Background: a screed auger runs under a long folded steel housing, open at both ends. Each end needs closing at the top, and at one end this part also holds the auger's motor mounting.

From the auger's axis:
- The housing's top is 157 mm up, it is 314 mm wide, and its upper corners are rounded to about 11 mm outside.
- The motor mounting has four M10 bolts, 22 mm to either side, 92 and 126 mm up. It must be adjustable 2 mm up and 10 mm down as the auger is reset for wear.
- Surplus concrete leaves past the other end, and a bearing there stands up to 48 mm above the axis. Keep everything below 60 mm open.
- The motor's reaction is 240 N m at peak.
- One item for both ends is preferred: 240 a year.

I use one flat plate for both ends, so there is a single drawing and no left or right to mix up; at the end without a motor the slots stay empty. It is laser-cut S235, 4.76 mm thick, welded to the housing's end and painted.

Four upright slots, 12.5 × 24.5 mm, give the 12 mm of travel. Their middles sit 4 mm below the bolts' nominal places, because most of the movement is downwards. The bolts lie 28 mm from their common centre, so 240 N m asks 2.2 kN of friction from each, within reach of a tightened M10.

The sides end 87 mm above the axis. Only the middle 204 mm drops to 68 mm, to leave 8 mm of metal under the lower slots. Below that the end is open for concrete and bearing.

The model, in CadQuery:

```python
"""Housing end. x is measured from the auger's axis, z from the floor; the axis lies at z = 140."""

import cadquery as cq

T5 = 4.76
SIDES = (-1, 1)  # left, right
HEAD_HALF = 157
HEAD_TOP = 297
MOTOR_PLATE_BOLTS = [(s * 22, z) for s in SIDES for z in (232, 266)]
AUGER_SET = (2, 10)

plate = (
    cq.Workplane("XZ")
    .polyline([(-HEAD_HALF, HEAD_TOP), (-HEAD_HALF, 227), (-102, 227), (-102, 208), (102, 208), (102, 227), (HEAD_HALF, 227), (HEAD_HALF, HEAD_TOP)])
    .close()
    .pushPoints([(x, z + (AUGER_SET[0] - AUGER_SET[1]) / 2) for x, z in MOTOR_PLATE_BOLTS])
    .slot2D(12.5 + sum(AUGER_SET), 12.5, 90)
    .extrude(T5 / 2, both=True)
    .edges("|Y and >Z")
    .fillet(10)
)

result = plate
```
